- Shows a robot's state by coloured light, seen from all sides of its turret.
- It fills the gap between a sleeve below and a cap above. Both end in parallel planes that tilt 17° from square to the turret's axis and lie 10 mm apart along it.
- Datum: the point where the lower plane crosses the axis.
- Sleeve's rim, in the lower plane: an ellipse 102.9 x 98.4, long axis along the slope, centre 4.8 downhill of the datum; its wall is 2.5 thick.
- Cap's rim, in the upper plane: an ellipse 98.3 x 94, centre 6.5 downhill of the axis.
- Light source: an LED ring, Ø48 and 1 W, under the cap and centred on the axis.
- Four opaque screw bosses, about Ø9.5, reach down from the cap past the whole height of the gap. They stand round the LED ring, 31.5 from the axis and at 45° to the slope.
- Must survive a knock and keep out splashes, IP54.
- 400 wanted each year.

The LEDs are separate points about 20 mm or more behind the surface, and people should see one even band. Opal polycarbonate scatters the light and stands knocks. It cannot hide the shadows of the cap's four bosses, though: each keeps the light of the nearest LEDs from 20 mm or more of the ring, so the band is dimmer in four places. The colour still shows on every side. The ring is injection moulded, because its slanted, off-centre shape cannot be turned.

Its outside runs straight from the sleeve's ellipse to the cap's, so neither joint shows a step. The wall is 2.5 mm, the same as the sleeve's, which gives the glue a full-width seat below; glue at both joints also seals them.

Both rims shrink and shift toward the cap, so every flank leans inward. The steepest place, on the downhill side, still leans 0.6 mm in 10, about 3.2°. The ring therefore leaves a plain two-part mould along the turret's axis, without slides.

The model, in CadQuery:

```python
"""Light ring. The origin lies on the turret's axis, 36 mm below the datum; Z points up to the cap, and -X downhill."""

import math
import cadquery as cq

COVER_WALL = 2.5
SLANT = 17
SEAM_GAP = 1
TURRET_SLEEVE = ((SEAM_GAP, 55.4, 0), (19, 52.9, -1.8), (36, 49.2, -4.8))
LIGHT_RING = (TURRET_SLEEVE[-1], (46, 47, -6.5))


def slanted(z):
    """A plane that crosses the axis at height z and rises toward +X."""
    a = math.radians(SLANT)
    return cq.Plane(origin=(0, 0, z), xDir=(math.cos(a), 0, math.sin(a)), normal=(-math.sin(a), 0, math.cos(a)))


def seam_ellipse(z, r, x):
    return cq.Workplane(slanted(z)).center(x, 0).ellipse(r / math.cos(math.radians(SLANT)), r).val()


def hood(rows, wall=0):
    """The outside through rows of (height, radius, shift); with a wall, the room inside it. The room runs out at the top."""
    return cq.Workplane(obj=cq.Solid.makeLoft([seam_ellipse(z, r - wall, x) for z, r, x in rows]))


result = hood(LIGHT_RING).cut(hood(LIGHT_RING, COVER_WALL))
```
